Two fitters fold a full-length sheet by lifting the brake's leaf with four handles like levers. Please design the handle. It comes off for the van without tools.

The hinge axis is the datum, 815 mm above the floor. The leaf hangs from it at 5°, its lower end toward the rear, under the bed. The bed's front is 18.5 in front of the axis.

Under the leaf is a steel spigot for each handle, 23.7 across and 55 long, below a collar of 28. Square to the leaf, the collar's lower face is 81 below the axis and the spigot's centre 11 in front. A 6.8 hole crosses the spigot 17 below the collar, parallel to the hinge, for a 6 pin.

The fold takes 360 N m. Each fitter may pull on one handle only, so one handle may pass on 180 N m. Hand force should be as low as the floor allows. Expect rain and rough handling. At four a brake we need 1,600 a year.

A long lever keeps the hand force down, but the handle must hang clear of the floor. Its end is 737 mm from the hinge and hangs about 80 above the ground. One handle then takes 180 / 0.737 = 244 N.

It is S355 tube, 28 × 2, so its 24 bore slips over the spigot. At the collar the pull bends it with 244 × 0.655 = 160 N m, or about 160 MPa, less than half the steel's yield.

Two opposite bends of 55°, at R75, set the lower end 120 forward. A straight tube would follow the leaf's 5° and end about 50 behind the hinge, under the bed. Bent, it ends about 67 in front, where the fitter can take hold of it.

A 6.1 hole through both walls, 17 from the top, takes a quick pin, so no tool is needed. The tube is zinc plated against rain.

The model, in CadQuery:

```python
"""Lower handle.

The origin is the centre of the tube's top end, against the collar, not the hinge axis.
z runs up along the spigot, square to the leaf's underside; -y is toward the front.
"""

import math
import cadquery as cq

quick_pin_hole = 6.1
quick_pin_at = 17
lower_d, lower_wall, lower_r, lower_angle = 28, 2, 75, 55
lower_drop, lower_offset, lower_end = 385, 120, 175
lower_knee = lower_drop + lower_offset / math.tan(math.radians(lower_angle))
lower_reach = lower_knee + lower_end

# each bend starts and ends this far from its corner
setback = lower_r * math.tan(math.radians(lower_angle / 2))
setback_y = setback * math.sin(math.radians(lower_angle))
setback_z = setback * math.cos(math.radians(lower_angle))

path = (
    cq.Workplane("YZ")
    .moveTo(0, 0)
    .lineTo(0, -lower_drop + setback)
    .tangentArcPoint((-setback_y, -lower_drop - setback_z), relative=False)
    .lineTo(-lower_offset + setback_y, -lower_knee + setback_z)
    .tangentArcPoint((-lower_offset, -lower_knee - setback), relative=False)
    .lineTo(-lower_offset, -lower_reach)
)

quick_pin = (
    cq.Workplane("YZ", origin=(0, 0, -quick_pin_at))
    .circle(quick_pin_hole / 2)
    .extrude(lower_d, both=True)
)

handle = (
    cq.Workplane("XY")
    .circle(lower_d / 2)
    .circle(lower_d / 2 - lower_wall)
    .sweep(path)
    .cut(quick_pin)
)

result = handle
```
